Four wheels carry a drum of about 7 t that turns once a minute, back and forth, for years. Design the wheel.

Measured from the drum's axis, its steel rim (S355, ground, 74 mm wide) has a radius of 947.6, and the wheel's fixed axle lies at 1067.6. The axle is 50 in diameter and sits between two cheeks 90 apart. Two sealed spherical roller bearings 22210 (50 x 90 x 23) run on it, side by side with a gap; their inner rings are held by spacers 35.3 either side of the wheel's middle. The worst wheel carries 40.5 kN. Runout goes straight into the machine's accuracy. It is a dry, clean machine room. 600 a year.

Rim and axle leave a wheel of 240 diameter. I make it 70 wide, so it stays within the 74 mm rim and clear of the cheeks.

With 2 mm chamfers the tread is 66 wide. At 40.5 kN the contact pressure is about 455 MPa, below the 560 or so at which an S355 rim begins to yield. C45 suits this: the tread can be hardened on its own, so wear falls on neither a soft wheel nor a brittle one.

The blank is turned. Each side has a bearing seat 23 deep, bored to 89.96, so the 90 mm outer ring, which turns with the wheel, is a press fit. Between the seats a 24 wide land of 82 bore gives both bearings a shoulder. After hardening, tread and seats are ground in one holding, which keeps them concentric.

The model, in CadQuery:

```python
"""Wheel."""

import cadquery as cq

PRESS = 0.02
WHEEL_D = 240
WHEEL_W = 70
WHEEL_BEARING = (90, 23)
SEAT_CORNER = 0.8


def lathe(*points):
    """Revolves an outline of (radius, z) about the z axis."""
    return cq.Workplane("XZ").polyline(points).close().revolve(360, (0, 0), (0, 1))


r, w, seat, deep = WHEEL_D / 2, WHEEL_W / 2, (WHEEL_BEARING[0] - 2 * PRESS) / 2, WHEEL_BEARING[1]
half = [(seat - 4, w - deep), (seat - SEAT_CORNER, w - deep), (seat, w - deep + SEAT_CORNER), (seat, w - 1), (seat + 1, w), (r - 2, w), (r, w - 2)]

result = lathe(*half, *[(x, -z) for x, z in half[::-1]])
```
